This is the frame of a small indoor classroom robot; it carries everything else. Positions are from the deck's top, midway between the board pillars.

- Four pillars on top, 69.85 across × 95.25 along, 4-40 screws.
- A servo on each side, tabs on outer faces 82 apart: body 40.5 × 20, centred 22 forward and 16.2 down, four 4-40 screws at 50.4 × 10, lead leaving its rear end.
- A side plate on each outer face: 4-40 screws 50.5 back/9 down, 29.5 back/22 down, 54.5 forward/9 down.
- Battery holder underneath, 60.2 wide, from 0.1 to 64.5 back; screws on the centreline, 4.6 and 60 back.
- Cable grommet for a 12.7 hole, with a groove 1.5 wide, 8.6 forward.
- Tail ball, 25.4 diameter, 24.7 wide, on a 1.6 pin 72.5 back and 35 down.
- Teachers add parts with 4-40 screws wherever they like.
- Carries 0.7 kg; each servo reacts 0.29 N m.
- 3,000 a year.

The interfaces lie on a deck, two sides and a tail, so one folded sheet reaches them all. At 3,000 a year, laser cutting and folding avoids a large mould. I use 5052-H32, 1.5 mm thick to suit the grommet, with 1.5 mm inside bends.

The side walls are up to 31.75 mm deep, which stiffens the deck and surrounds the servo windows. Each window is 41.3 × 20.8 mm, 0.4 mm clear of the body all round, with a notch at the rear for the lead. Slots 3.2 mm wide in deck and walls take 4-40 screws at many positions, including two of each side plate's three and both of the battery holder's. The nose takes them too: its three slots and two holes are also 3.2 mm wide, as a 4-40 screw is 2.85 mm thick and 2.5 mm would be 0.35 mm too narrow. The slots lie at least 3 mm from the nose's bend, where folding would distort them, and 1.6 mm of sheet is left between the holes and the slots above.

The tail is folded down and cut to an arch for the ball. Two ears bend back from it, 27 mm apart, with 2 mm holes for the pin.

The pillar holes come within 1.5 mm of the side bends, where folding would pull them oval, so they are drilled after folding.

The model, in CadQuery:

```python
"""Chassis."""

from math import acos, atan2, cos, degrees, dist, radians, sin, sqrt
import cadquery as cq

SCREW_HOLE = 3.2
SHEET, BEND_R = 1.5, 1.5
FOLD = SHEET + BEND_R
CHASSIS_W, NOSE_Y, TAIL_Y = 82, -60, 67.5
WALL_FRONT, WALL_REAR, WALL_DEPTH = -61.5, 61, 31.75
WALL_FRONT_DEPTH, WALL_REAR_DEPTH, WALL_FLAT = 26, 17, (-46, 20)
WALL_SLOTS, WALL_SLOT_L = [(45.5, 9), (32.5, 15.5), (19.5, 22)], 24
WALL_SPARE_HOLE = (-56, 22)
SLOT_W, DECK_SLOT_L = 3.2, 15.5
DECK_SLOT_X, DECK_SLOT_Y, DECK_SLOT_PITCH = 31, -2.5, 26
DECK_CROSS_SLOT = (13.5, -52.3)
DECK_CENTRE_SLOTS = [(57.2, 10), (6.5, 8.5)]
DECK_SMALL_HOLES, DECK_BIG_HOLE, DECK_BIG_HOLE_D = [(27.5, 35.5), (27.5, -41)], (31.5, 56.5), 7.5
GROMMET_Y = -8.6
GROMMET_HOLE = 12.7
NOSE_W, NOSE_DEPTH, NOSE_R, NOSE_RELIEF = 66, 25.5, 8, 3.5
NOSE_SLOT, NOSE_SLOT_L, NOSE_SLOT_W = (13, 7.7), 9, 3.2
NOSE_CENTRE_SLOT, NOSE_HOLE = (14, 15), (9.5, 12.5)
TAIL_W, TAIL_FOOT_W, TAIL_DEPTH = 67, 46, 44
TAIL_SLOTS = [(17.3, 9.7, 17.5), (19.3, 16, 8.5)]
ARCH_TOP, EAR_GAP, EAR_W, EAR_REACH = 15, 27, 11, 8.5
BALL_Y = 72.5
BALL_DEPTH = 35
EAR_HOLE = 2
DRIVE_Y, DRIVE_DEPTH = -12.2, 16.2
PLATE_SCREWS = [(50.5, 9), (29.5, 22), (-54.5, 9)]
WALL_X = CHASSIS_W / 2
CASE_X = 9.8
TAB_HOLES = (50.4, 10)
SERVO_Y = DRIVE_Y - CASE_X
SERVO_WINDOW, SERVO_LEAD_NOTCH = (41.3, 20.8), (1.8, 6.4)
BOARD_HOLES = (69.85, 95.25)


def polar(r, angle):
    return r * cos(radians(angle)), r * sin(radians(angle))


def both(x, y):
    return [(-x, y), (x, y)]


def outline(points):
    """A sketch through (x, y) corners; a third number rounds that corner."""
    face = cq.Face.makeFromWires(cq.Wire.makePolygon([cq.Vector(p[0], p[1], 0) for p in points], close=True))
    for x, y, r in (p for p in points if len(p) == 3):
        corner = min(face.Vertices(), key=lambda v: dist(v.toTuple(), (x, y, 0)))
        face = face.fillet2D(r, [corner])
    return cq.Sketch().face(face.outerWire())


def wrap(circles):
    """For circles (x, y, r) in anticlockwise order: the outward normal, in degrees, of the tangent that leaves each."""
    pairs = zip(circles, circles[1:] + circles[:1])
    return [degrees(atan2(b[1] - a[1], b[0] - a[0]) - acos((a[2] - b[2]) / dist(a[:2], b[:2]))) for a, b in pairs]


def hull(workplane, circles):
    """Draws a band tight round the circles."""
    normals = wrap(circles)

    def on(k, angle):
        x, y, r = circles[k % len(circles)]
        dx, dy = polar(r, angle)
        return x + dx, y + dy

    band = workplane.moveTo(*on(0, normals[-1]))
    for k, leave in enumerate(normals):
        arrive = normals[k - 1]
        band = band.threePointArc(on(k, arrive + (leave - arrive) % 360 / 2), on(k, leave)).lineTo(*on(k + 1, leave))
    return band.close()


DECK_HALF, DECK_FRONT, DECK_REAR = WALL_X - FOLD, NOSE_Y + FOLD, TAIL_Y - FOLD
EAR_ROOT = EAR_GAP / 2 + FOLD
EAR_TOP, EAR_BOTTOM = BALL_DEPTH - EAR_W / 2, BALL_DEPTH + EAR_W / 2


def make_deck():
    """The flat of the deck between its four bends."""
    notch, notch_end = NOSE_W / 2 + NOSE_RELIEF, DECK_FRONT + NOSE_RELIEF / 2 + 0.5
    half = [(NOSE_W / 2, DECK_FRONT), (NOSE_W / 2, notch_end, 1.5), (notch, notch_end, 1.5), (notch, WALL_FRONT, 0.8), (DECK_HALF, WALL_FRONT),
            (DECK_HALF, WALL_REAR), (TAIL_W / 2, WALL_REAR, 2.5), (TAIL_W / 2, DECK_REAR)]
    edge = outline(half + [(-p[0], *p[1:]) for p in reversed(half)])
    deck = (
        cq.Workplane("XY").placeSketch(edge).extrude(-SHEET)
        .pushPoints([p for hole in DECK_SMALL_HOLES for p in both(*hole)]).circle(SCREW_HOLE / 2).cutBlind(-SHEET)
        .rarray(*BOARD_HOLES, 2, 2).circle(SCREW_HOLE / 2).cutBlind(-SHEET)
        .pushPoints(both(*DECK_BIG_HOLE)).circle(DECK_BIG_HOLE_D / 2).cutBlind(-SHEET)
        .pushPoints([(0, GROMMET_Y)]).circle(GROMMET_HOLE / 2).cutBlind(-SHEET)
        .pushPoints(both(*DECK_CROSS_SLOT)).slot2D(DECK_SLOT_L, SLOT_W).cutBlind(-SHEET)
    )
    for y, length in DECK_CENTRE_SLOTS:
        deck = deck.pushPoints([(0, y)]).slot2D(length, SLOT_W, 90).cutBlind(-SHEET)
    return (
        deck.center(0, DECK_SLOT_Y).rarray(2 * DECK_SLOT_X, DECK_SLOT_PITCH, 2, 3)
        .slot2D(DECK_SLOT_L, SLOT_W, 90).cutBlind(-SHEET)
    )


def make_wall():
    """A side wall below its bend."""
    edge = outline([(WALL_FRONT, -FOLD), (WALL_FRONT, -WALL_FRONT_DEPTH, 3), (WALL_FLAT[0], -WALL_DEPTH, 10), (WALL_FLAT[1], -WALL_DEPTH, 10),
                    (WALL_REAR, -WALL_REAR_DEPTH, 3), (WALL_REAR, -FOLD)])
    inside = WALL_X - SHEET
    window = (
        cq.Workplane("YZ", origin=(inside, SERVO_Y, -DRIVE_DEPTH))
        .rect(*SERVO_WINDOW).extrude(SHEET).edges("|X").fillet(0.8)
    )
    lead_notch = (
        cq.Workplane("YZ", origin=(inside, SERVO_Y + SERVO_WINDOW[0] / 2, -DRIVE_DEPTH))
        .rect(2 * SERVO_LEAD_NOTCH[0], SERVO_LEAD_NOTCH[1]).extrude(SHEET).edges("|X").fillet(0.8)
    )
    return (
        cq.Workplane("YZ", origin=(inside, 0, 0)).placeSketch(edge).extrude(SHEET)
        .cut(window).cut(lead_notch)
        .pushPoints([(y, -depth) for y, depth in WALL_SLOTS]).slot2D(WALL_SLOT_L, SLOT_W).cutBlind(SHEET)
        .pushPoints([(y, -depth) for y, depth in (PLATE_SCREWS[2], WALL_SPARE_HOLE)]).circle(SCREW_HOLE / 2).cutBlind(SHEET)
        .center(SERVO_Y, -DRIVE_DEPTH).rarray(*TAB_HOLES, 2, 2).circle(SCREW_HOLE / 2).cutBlind(SHEET)
    )


def make_nose():
    """The pointed front flap below its bend."""
    reach = NOSE_DEPTH - NOSE_R - FOLD
    flank = degrees(atan2(reach, NOSE_W / 2) - acos(NOSE_R / sqrt(reach ** 2 + (NOSE_W / 2) ** 2)))
    x, z = polar(NOSE_R, flank)
    z -= NOSE_DEPTH - NOSE_R
    return (
        cq.Workplane("XZ", origin=(0, NOSE_Y, 0))
        .moveTo(x, z).lineTo(NOSE_W / 2, -FOLD).lineTo(-NOSE_W / 2, -FOLD).lineTo(-x, z)
        .threePointArc((0, -NOSE_DEPTH), (x, z)).close().extrude(-SHEET)
        .pushPoints(both(NOSE_SLOT[0], -NOSE_SLOT[1])).slot2D(NOSE_SLOT_L, NOSE_SLOT_W).cutBlind(-SHEET)
        .pushPoints([(0, -NOSE_CENTRE_SLOT[0])]).slot2D(NOSE_CENTRE_SLOT[1], NOSE_SLOT_W, 90).cutBlind(-SHEET)
        .pushPoints(both(NOSE_HOLE[0], -NOSE_HOLE[1])).circle(NOSE_SLOT_W / 2).cutBlind(-SHEET)
    )


def make_tail():
    """The tail below its bend, with the arch for the ball."""
    half = [(TAIL_W / 2, -FOLD), (TAIL_FOOT_W / 2, -TAIL_DEPTH, 2), (EAR_ROOT, -TAIL_DEPTH, 1.5), (EAR_ROOT, -EAR_TOP),
            (EAR_ROOT + SHEET, -EAR_TOP, 0.7), (EAR_ROOT + SHEET, SHEET - EAR_TOP, 0.7), (EAR_GAP / 2, SHEET - EAR_TOP)]
    edge = outline(half + [(-p[0], *p[1:]) for p in reversed(half)])
    crown_r = 9.5
    crown = (0, -ARCH_TOP - crown_r, crown_r)
    tail = cq.Workplane("XZ", origin=(0, TAIL_Y, 0)).placeSketch(edge).extrude(SHEET)
    tail = hull(tail, [crown, (-EAR_GAP / 2 + 1, -EAR_TOP, 1), (EAR_GAP / 2 - 1, -EAR_TOP, 1)]).cutBlind(SHEET)
    for x, depth, length in TAIL_SLOTS:
        tail = tail.pushPoints(both(x, -depth)).slot2D(length, SLOT_W).cutBlind(SHEET)
    return tail


def make_ear():
    """An ear of the tail beyond its bend."""
    root, tip = TAIL_Y + BEND_R, TAIL_Y + EAR_REACH
    edge = outline([(root, -EAR_TOP), (root, -EAR_BOTTOM), (tip, -EAR_BOTTOM, 4), (tip, -EAR_TOP, 4)])
    return (
        cq.Workplane("YZ", origin=(EAR_GAP / 2, 0, 0)).placeSketch(edge).extrude(SHEET)
        .pushPoints([(BALL_Y, -BALL_DEPTH)]).circle(EAR_HOLE / 2).cutBlind(SHEET)
    )


def bend(start, end, towards, radius=BEND_R, thickness=SHEET):
    """A quarter bend about the line from start to end, that begins on the side given by towards."""
    along = cq.Vector(*end) - cq.Vector(*start)
    plane = cq.Plane(origin=start, xDir=along, normal=along.cross(cq.Vector(*towards)))
    return (
        cq.Workplane(plane).moveTo(0, radius).rect(along.Length, thickness, centered=False)
        .revolve(90, (0, 0, 0), (1, 0, 0))
    )


def make_chassis():
    left = [make_wall(), bend((DECK_HALF, WALL_FRONT, -FOLD), (DECK_HALF, WALL_REAR, -FOLD), (0, 0, 1)),
            make_ear(),
            bend((EAR_ROOT, TAIL_Y + BEND_R, -EAR_TOP), (EAR_ROOT, TAIL_Y + BEND_R, -EAR_BOTTOM), (0, -1, 0))]
    chassis = (
        make_deck()
        .union(bend((-NOSE_W / 2, DECK_FRONT, -FOLD), (NOSE_W / 2, DECK_FRONT, -FOLD), (0, 0, 1)))
        .union(make_nose())
        .union(bend((TAIL_W / 2, DECK_REAR, -FOLD), (-TAIL_W / 2, DECK_REAR, -FOLD), (0, 0, 1)))
        .union(make_tail())
    )
    for part in left:
        chassis = chassis.union(part).union(part.mirror("YZ", (0, 0, 0)))
    return chassis


result = make_chassis()
```
